Please design the plain arm of a four-rotor aircraft. Positions are radii from the aircraft's centre.

- Root: held between two flat plates 20 mm apart by M3 screws from both sides at 44 and 72. Nothing of the arm may come closer than 35.
- Rotor: axis at 392.5, 15 N upwards. Its mount sits on top, with M3 screws at 364 and 421, and about 125 g rides there.
- Leg: below, M3 screws at 334 and 353. A landing pushes its foot sideways with 40 N, 210 mm under the arm's axis.
- Motor socket: 11.5 mm high and 5.4 mm wide, let into one side near the motor. Its three wires run inside to the root.
- Inserts: bonded nylon pieces inside the arm hold the sleeves for the root's and the leg's screws, and back the walls over the leg's flange. The one at the root has a 1 mm collar that stops on the arm's inner end. A nylon cap closes the outer end and holds the last sleeve.

The rotor hovers at 39 to 42 turns a second, and the arm must be clearly stiffer than that. At its full 15 N it makes 68 turns a second. Keep it light. 200 a year.

Stiffness rules here, not strength. A drawn 6061-T6 tube, 20 mm square with a 0.7 mm wall, fits between the plates as it comes and carries the wires inside. It sags 0.77 mm under 15 N, which with 125 g at the rotor means 63 Hz on a rigid root. That is 1.5 times the fastest hover, but the rotor crosses it on the way to full thrust, at about 13 N: the propellers must be balanced, and no long climb flown at that speed. Stress is about 20 MPa in bending at the outer root hole. A landing brings about 16 MPa in twist (8.4 N m) and 35 MPa in sideways bending (40 N × 271 mm), against a yield of 275.

The tube is sawn, drilled in a jig, milled with a 2.5 mm cutter for the socket's slot, and anodised. The screw holes are 5.1 mm, for bonded 5 mm sleeves with M3 threads, because a screw clamped straight across would crush walls this thin.

The socket's slot, 5.6 x 11.7 mm, sits at 358.5, between the leg's outer sleeve and the motor's inner one. Landing twist leaves the tube towards the root and never crosses it. The outer end is cut at 45°, with the longer side on top under the motor's last screw. The underside ends at 415, so the sleeve at 421 is only 10 mm long, and is bonded into the top wall and the cap.

The model, in CadQuery:

```python
"""Arm."""

import math
import cadquery as cq

ROTOR_R = 392.5
ARM = 20
ARM_CORNER = 2.5
ARM_TIP = 435
TIP_BEVEL = 45
ARM_WALL, ARM_ROOT = 0.7, 36  # drawn tube
ROOT_BOLTS = (44, 72)
LEG_R, LEG_BOLT = 343.5, 9.5
MOUNT_BOLT = 28.5
LEG_BOLTS = (LEG_R - LEG_BOLT, LEG_R + LEG_BOLT)
MOUNT_BOLTS = (ROTOR_R - MOUNT_BOLT, ROTOR_R + MOUNT_BOLT)
ARM_BOLTS = ROOT_BOLTS + LEG_BOLTS + MOUNT_BOLTS
SLEEVE_HOLE = 5.1
MR30_W = 11.5
MR30_H = 5.4
ARM_PORT_R = (LEG_BOLTS[1] + MOUNT_BOLTS[0]) / 2
ARM_PORT_CORNER = 1.4
PLAY = 0.1


def rounded_bar(width, corner):
    return (
        cq.Workplane("YZ", origin=(ARM_ROOT, 0, 0))
        .rect(width, width)
        .extrude(ARM_TIP + ARM - ARM_ROOT)
        .edges("|X")
        .fillet(corner)
    )


def arm_port():
    return (
        cq.Sketch()
        .rect(MR30_H + 2 * PLAY, MR30_W + 2 * PLAY)
        .vertices()
        .fillet(ARM_PORT_CORNER)
    )


def tip_plane():
    """The slanted end of the tube."""
    bevel = math.radians(TIP_BEVEL)
    return cq.Plane(
        origin=(ARM_TIP, 0, ARM / 2),
        xDir=(0, 1, 0),
        normal=(math.cos(bevel), 0, -math.sin(bevel)),
    )


tip = cq.Workplane(tip_plane()).rect(4 * ARM, 4 * ARM).extrude(2 * ARM)
bolts = (
    cq.Workplane("XY")
    .pushPoints([(x, 0) for x in ARM_BOLTS])
    .circle(SLEEVE_HOLE / 2)
    .extrude(ARM, both=True)
)
port = (
    cq.Workplane("XZ", origin=(ARM_PORT_R, 0, 0))
    .placeSketch(arm_port())
    .extrude(-ARM / 2)
)

arm = (
    rounded_bar(ARM, ARM_CORNER)
    .cut(rounded_bar(ARM - 2 * ARM_WALL, ARM_CORNER - ARM_WALL))
    .cut(tip)
    .cut(bolts)
    .cut(port)
)

result = arm
```
